We need 48 a year of the rigid insulation round a furnace's heating coil, at up to 1300 °C.

Lengths are from the coil's first turn. The coil is 1360 mm long and 266 mm outside when cold; give it 4 mm of radial room to grow. Eight rows of ceramic spacers hold it, 45° apart, 12 mm wide and 1356 mm long. Their backs fill radii 137 to 149 mm. Coil and spacers, about 27 kg, are assembled first. Refractory cement fixes the rows in your part, and later the plugs and thermocouples.

Four straps, 30 mm wide and 8 mm along the axis, leave radially at 0, 280, 1080 and 1360 mm, midway between two rows. They are welded on last. Opposite them, 6 mm thermocouples enter at 140, 680 and 1220 mm.

A shell 387 mm inside, from -120 to 1480 mm, squeezes a blanket to 6 mm round your part. Plugs in both ends carry a 22 kg tube.

The insulation must slide over a finished coil and then hold it. I start from a vacuum-formed sleeve of ceramic fibre of the 1600 °C class, which stands the heat (the common 1260 °C class does not) and is easily cut, saw it to 1600 mm and mill the rest.

It is 375 mm outside, which leaves 6 mm for the blanket. The bore is 278 mm. A coil that has grown by 4 mm meets the ceramic at a radius of 137 mm, still 2 mm short of the fibre.

Eight grooves, 13 mm wide, reach a radius of 150 mm. They run the full length, because the sleeve comes on from one end. The two lowest rows carry the coil: 27 × 9.81 / (2 × 12 × 1356) = about 0.01 MPa, which is little even for fibre. Behind the grooves 37.5 mm of wall remains.

In close grooves, 12.2 mm wide and 149 mm in radius, the sleeve wouldn't slide on: there would be only 0.1 mm on each side of a row, over 1356 mm. Inward the rows can give way by 137 - 133 = 4 mm while the coil is cold, but the coil needs that room to grow. So their backs must end up at 149 mm, hard against the floors of such grooves, with no room for cement behind them. The grooves I chose leave 0.5 mm on each side of a row and 1 mm behind it. A grown coil that settles by 1.1 mm in its grooves still clears the fibre by 0.9 mm.

The straps pass slots of 38 × 8.6 mm, in which they can slide. The thermocouples have holes of 6.2 mm on the other side.

The model, in OpenSCAD:

```openscad
// Heater insulation.

$fn = 96;

function spread(count, pitch, middle = 0) =
    [for (k = [0 : count - 1]) middle + (k - (count - 1) / 2) * pitch];

SKIN = 1.5;
COIL_PITCH = 20;
COIL_TURNS = 68;
COIL_L = COIL_PITCH * COIL_TURNS;
TAP_TURNS = [0, 14, 54, 68];
PROBE_Z = [for (k = [0 : len(TAP_TURNS) - 2]) (TAP_TURNS[k] + TAP_TURNS[k + 1]) / 2 * COIL_PITCH];
SPACER_ANGLES = spread(8, 45, 180);
SPACER_W = 12;
SPACER_R = [123, 149];
SHELL_D = 390;
SHELL_Z = [-120, COIL_L + 120];
FIBRE_BORE = 278;
CEMENT_GAP = 0.2;
BLANKET_T = 6;  // a blanket of 10, as the shell squeezes it
FIBRE_D = SHELL_D - 2 * (SKIN + BLANKET_T);
SPACER_GROOVE = [SPACER_W + 1, SPACER_R[1] + 1];  // width, and radius of the floor: room to slide over the rows, and for cement
TAP_W = 30;
TAP_T = 8;
TAP_SLOT = [TAP_W + TAP_T, TAP_T + 0.6];  // the strap slides in the fibre as the coil grows
PROBE_D = 6;

module slot(size) {
    hull()
        for (side = [-1, 1])
            translate([side * (size[0] - size[1]) / 2, 0])
                circle(d = size[1]);
}

module fibre_profile() {
    difference() {
        circle(d = FIBRE_D, $fn = 360);
        circle(d = FIBRE_BORE, $fn = 360);
        for (angle = SPACER_ANGLES)
            rotate(angle)
                translate([SPACER_GROOVE[1] - 10, 0])
                    square([20, SPACER_GROOVE[0]], center = true);
    }
}

module heater_insulation() {
    difference() {
        translate([0, 0, SHELL_Z[0]])
            linear_extrude(height = SHELL_Z[1] - SHELL_Z[0])
                fibre_profile();

        // tap slots, out to +x
        for (turns = TAP_TURNS)
            translate([0, 0, turns * COIL_PITCH])
                rotate([90, 0, 90])
                    linear_extrude(height = SHELL_D)
                        slot(TAP_SLOT);

        // probe holes, out to -x
        for (z = PROBE_Z)
            translate([0, 0, z])
                rotate([0, -90, 0])
                    cylinder(d = PROBE_D + CEMENT_GAP, h = SHELL_D);
    }
}

heater_insulation();
```
